The front right leg of a spraying drone is a 25 mm tube that has to be joined to the underside of the airframe, a flat face at z = -40 made up of a frame casting, open at the bottom here, and the end of a side beam. Looking along x from the middle plane (right is negative), y rearward and z up, the tube ends at (-179, -59, -49) and runs down from there, 24° forward and 7° outward; M5 threads wait in the frame at (-142, -56), (-194, 47.5) and (-106, 13) and in the beam at x = -156.5 and -173.5, y = 76 and 100, with 6 mm pin holes at (-129, 40) and (-165, 88). Beside the face, a corner of the arm's hinge seat dips to z = -44 at (-207, 11) and must be cleared. A hard landing sends 735 N up the leg, the join must come apart for repair, and 30,000 are needed a year.

The face spans two parts, so the socket's flange does three jobs: it holds the leg, closes the frame's open corner, and laps the joint between frame and beam. It is 5 mm thick, takes all seven M5 screws, and two 6 mm pins carry the shear.

The tube stands off to one side of most of those screws, so the landing load also bends the flange. Two ribs, 3 mm thick at their lower end and 4.5 to 5 mm at the flange, run from the socket's wall out under the flange to spread it.

The socket is 33 mm outside, which leaves about 4 mm round the 25.1 mm seat, and reaches 58 mm down the leg. One M4 cross bolt, 40 mm from the tube's end, keeps the leg in and lets it be changed. The 735 N itself goes into the seat's end, not the bolt.

A380 suits the compound angle: the die sets it once. The bore is cored with taper, then reamed to size.

The model, in CadQuery:

```python
"""Front right socket. Drawn from the tube's end, z down the leg and x rearward; the deck's frame is the one in which the brief measures."""

import math
import cadquery as cq

Y, Z = cq.Vector(0, 1, 0), cq.Vector(0, 0, 1)
DRAFT = 1
DECK_ORIGIN, DECK_SLOPE = (0, -265, 505), 12
BEAM_X = 165
BEAM_HALF = 40
BEAM_PIN = 88
FRAME_PIN = (129, 40)
FRAME_PIN_D = 6
BEAM_SCREWS = [(BEAM_X + x, BEAM_PIN + y) for x in (-8.5, 8.5) for y in (-12, 12)]
FRONT_COLUMNS = [(142, -56), (194, 47.5), (106, 13)]
LEG_D = 25
LEG_LEAN = 6.5
TRACK = 460
LEG = (cq.Vector(-313, 448, 0), cq.Vector(-378, 145, 0))
SOCKET_D, SOCKET_LENGTH, SOCKET_BOLT, SOCKET_FLANGE = 33, 58, 40, 5
LEG_SEAT_D, LEG_CORE_D = LEG_D + 0.1, LEG_D - 1.7
SOCKET_PLAN = [(96, 12), (134, -63), (170, -80), (204, -64), (197, 10), (209, 28), (206, 46), (185, 66), (185, 110), (145, 110), (142, 66)]
LAP_PINS = [FRAME_PIN, (BEAM_X, BEAM_PIN)]  # through this flange, into frame and beam

side = -1


def sin(degrees):
    return math.sin(math.radians(degrees))


def cos(degrees):
    return math.cos(math.radians(degrees))


def tan(degrees):
    return math.tan(math.radians(degrees))


def point(frame, *at):
    return cq.Vector((frame * cq.Location(at)).toTuple()[0])


def facing(at, along, x):
    """A place whose z axis points along."""
    return cq.Location(cq.Plane(at, x, along))


def leg_top():
    """At the tube's end, z down the leg, x rearward."""
    top, knee = LEG
    hoop = facing((side * TRACK / 2, 0, 0), (cos(LEG_LEAN), 0, side * sin(LEG_LEAN)), Y)
    return hoop * facing(top, knee - top, Z.cross(knee - top))


def rod(at, along, d, length, draft):
    return cq.Workplane(obj=cq.Solid.makeCone(d / 2, d / 2 - length * tan(draft), length, cq.Vector(at), along))


def outline(frame, r, inset=0):
    """The flange's plan, its corners rounded by r, its sides moved in by inset."""
    points = [cq.Vector(side * x, y, 0) for x, y in SOCKET_PLAN]
    n = len(points)
    normals = [Z.cross(points[(k + 1) % n] - points[k]).normalized() * side for k in range(n)]
    wire = cq.Workplane(cq.Plane(frame))
    for k in range(n):
        a, b = normals[k - 1], normals[k]
        bend = math.copysign(r, a.cross(b).z * side)  # negative in a hollow corner
        centre = points[k] + (a + b) * (bend / (1 + a.dot(b)))
        start, middle, end = (centre - v * (bend - inset) for v in (a, (a + b).normalized(), b))
        wire = wire.lineTo(start.x, start.y) if k else wire.moveTo(start.x, start.y)
        wire = wire.threePointArc((middle.x, middle.y), (end.x, end.y))
    return wire.close().val()


# The face on which the leg socket is screwed, seen from the leg
deck = leg_top().inverse * cq.Location(DECK_ORIGIN, (1, 0, 0), DECK_SLOPE) * cq.Location((0, 0, -BEAM_HALF))
drop = SOCKET_FLANGE / -(point(deck, 0, 0, 1) - point(deck, 0, 0, 0)).z


def above(height):
    """All that lies above a height in the deck's frame."""
    return cq.Workplane(cq.Plane(deck)).workplane(offset=height).rect(1000, 1000).extrude(500)


def flange_holes(spots, d):
    return (
        cq.Workplane(cq.Plane(deck))
        .pushPoints([(side * x, y) for x, y in spots])
        .circle(d / 2)
        .extrude(-(SOCKET_FLANGE + 1))
    )


# Tube socket and its ribs
part = rod((0, 0, SOCKET_LENGTH), -Z, SOCKET_D, SOCKET_LENGTH + 30, -0.6)
rib_top = SOCKET_LENGTH - 28
spread = 2 * (rib_top + 60) * tan(DRAFT)
for x, y in ((150, 0), (188, 5)):
    toe = point(deck, side * x, y, 0)
    reach = math.hypot(toe.x, toe.y)
    web = (
        cq.Workplane("XY", origin=(49.5, 0, rib_top))
        .rect(99, 3)
        .workplane(offset=-(rib_top + 60))
        .rect(99 + spread, 3 + spread)
        .loft(ruled=True)
    )
    rib = (
        cq.Workplane("XZ")
        .polyline([(13, -60), (reach + 2, -60), (reach, toe.z + drop - 1), (13, rib_top)])
        .close()
        .extrude(5, both=True)
        .intersect(web)
    )
    part = part.union(rib.rotate((0, 0, 0), (0, 0, 1), math.degrees(math.atan2(toe.y, toe.x))))
part = part.cut(above(-1))

# Flange
flange = cq.Solid.makeLoft([outline(deck, 6), outline(cq.Location((0, 0, drop)) * deck, 6, 0.4)], True)
part = part.union(cq.Workplane(obj=flange))

# Cored bore
part = part.cut(rod((0, 0, 0), Z, LEG_CORE_D, SOCKET_LENGTH, -0.55))
part = part.cut(rod((0, 0, 1), -Z, LEG_D - 3, 30, 2).cut(above(-4)))

# Reamed seat for the leg
seat = (
    cq.Workplane("XZ")
    .polyline([
        (0, SOCKET_LENGTH + 0.5),
        (LEG_SEAT_D / 2, SOCKET_LENGTH + 0.5),
        (LEG_SEAT_D / 2, 0),
        (0, -0.3 * LEG_SEAT_D),
    ])
    .close()
    .revolve(360, (0, 0, 0), (0, 1, 0))
)
part = part.cut(seat)

# Cross bolt, flange screws and pins
bolt = cq.Workplane("YZ", origin=(SOCKET_D / 2 + 3, 0, SOCKET_BOLT)).circle(4.5 / 2).extrude(-(SOCKET_D + 6))
part = part.cut(bolt)
part = part.cut(flange_holes([*FRONT_COLUMNS, *BEAM_SCREWS], 5.5))
part = part.cut(flange_holes(LAP_PINS, FRAME_PIN_D))

result = part
```
